Two quarter-turn latches pull a box lid down on its soft seal. Each latch turns a flat hook in the box; the part to design hangs from the lid and is caught by that hook.

The datum is the lid frame's underside directly above the latch's axis, at the middle of the hook's thickness.

- The axis runs fore and aft, 37 mm down.
- The hook is 2 mm thick. When shut, its finger lies above the axis between radii of 18 and 26 mm, and it must pull at 18 mm.
- The frame has M4 clearance holes 13 and 25 mm to the left of the datum.
- Allow 2.5 mm of fore-and-aft error on either side of the hook.
- The lid is hung with the latches already shut: it is lowered 5.5 mm forward of its place, then pushed aft.
- The seal pushes back with up to 70 N on one latch while the other is open.
- One design for both sides, 40 a year; it must not rust.

The hook has to enter from behind as the lid slides aft, so a closed eye won't do. The keeper is an angle whose hanging leg carries a C-shaped eye, open aft.

It is 2 mm stainless 304, 22 mm wide, with a 33 mm foot under the lid and a 24 mm leg centred over the latch axis. The eye's lower lip has its top 19 mm below the lid, where the hook's 18 mm radius meets it. The lip reaches 3.5 mm behind the hook's middle. With the lid 5.5 mm forward, it therefore passes the 2 mm hook with 1 mm to spare.

The lip is 5 mm high. A load of 70 N at 4.5 mm from its root gives about 39 MPa. The foot sees about 78 MPa at the first screw, well below the steel's 205 MPa yield.

The eye is cut to 4.5 mm ahead of the hook's middle. Half the hook and the 2.5 mm of error take up 3.5 mm, and the last 1 mm is for the radius in the eye's lower inner corner. In an eye only 3.5 mm deep, that radius would meet the hook's edge once the hook stood 1.8 mm too far forward. The leg keeps 6.5 mm of metal ahead of the eye, which sees about 44 MPa.

Both feet point left, so one part serves both latches. It is laser-cut, folded once and tumbled, which takes off sharp edges near hands.

The model, in CadQuery:

```python
"""Keeper. Its eye is open aft, so the lid can be hung with the latches shut.

+Y is forward. The origin lies on the leg's right face, 1 mm to the right of the brief's datum.
"""

import cadquery as cq

CLEAR = {3: 3.4, 4: 4.5, 5: 5.5, 6: 6.6, 8: 9}
DECK_Z = 233
BOX_H = 106
RIM_Z = DECK_Z + BOX_H
GASKET_T = 6
GASKET_SQUEEZE = 2
LID_Z = RIM_Z + GASKET_T - GASKET_SQUEEZE
ANGLE_T = 2
ANGLE_W = 22
ANGLE_FOOT = 33
ANGLE_LEG = 24
ANGLE_HOLES = (14, 26)
LATCH_Z = 306
HOOK_T = 2
HOOK_IN = 18
HOOK_OUT = 26
KEEPER_PLAY = 2.5
EYE_R = 1  # the eye is deeper by as much, so its corner stays clear of the hook


def lid_angle():
    """Angle that hangs under the lid: foot toward -x at z = 0, leg down at x = 0."""
    return (
        cq.Workplane("XZ")
        .moveTo(0, -ANGLE_LEG)
        .lineTo(0, -2 * ANGLE_T)
        .tangentArcPoint((-2 * ANGLE_T, 0), relative=False)
        .lineTo(-ANGLE_FOOT, 0)
        .lineTo(-ANGLE_FOOT, -ANGLE_T)
        .lineTo(-2 * ANGLE_T, -ANGLE_T)
        .tangentArcPoint((-ANGLE_T, -2 * ANGLE_T), relative=False)
        .lineTo(-ANGLE_T, -ANGLE_LEG)
        .close()
        .extrude(ANGLE_W / 2, both=True)
        .edges("(|X and <Z) or (|Z and <X)")
        .fillet(3)
        .copyWorkplane(cq.Workplane("XY"))
        .pushPoints([(-back, 0) for back in ANGLE_HOLES])
        .hole(CLEAR[4])
    )


reach = HOOK_T / 2 + KEEPER_PLAY
eye = (
    cq.Workplane("YZ", origin=(0, reach + EYE_R - ANGLE_W, LATCH_Z + HOOK_IN - 0.05 - LID_Z))
    .box(ANGLE_W, HOOK_OUT - HOOK_IN + 2, 4 * ANGLE_T, centered=(False, False, True))
    .edges("|X")
    .fillet(EYE_R)
)
mouth = cq.Workplane(
    "YZ", origin=(0, -reach - ANGLE_W, LATCH_Z + HOOK_OUT - LID_Z - ANGLE_LEG)
).box(ANGLE_W, ANGLE_LEG, 4 * ANGLE_T, centered=(False, False, True))

result = lid_angle().cut(eye).cut(mouth)
```
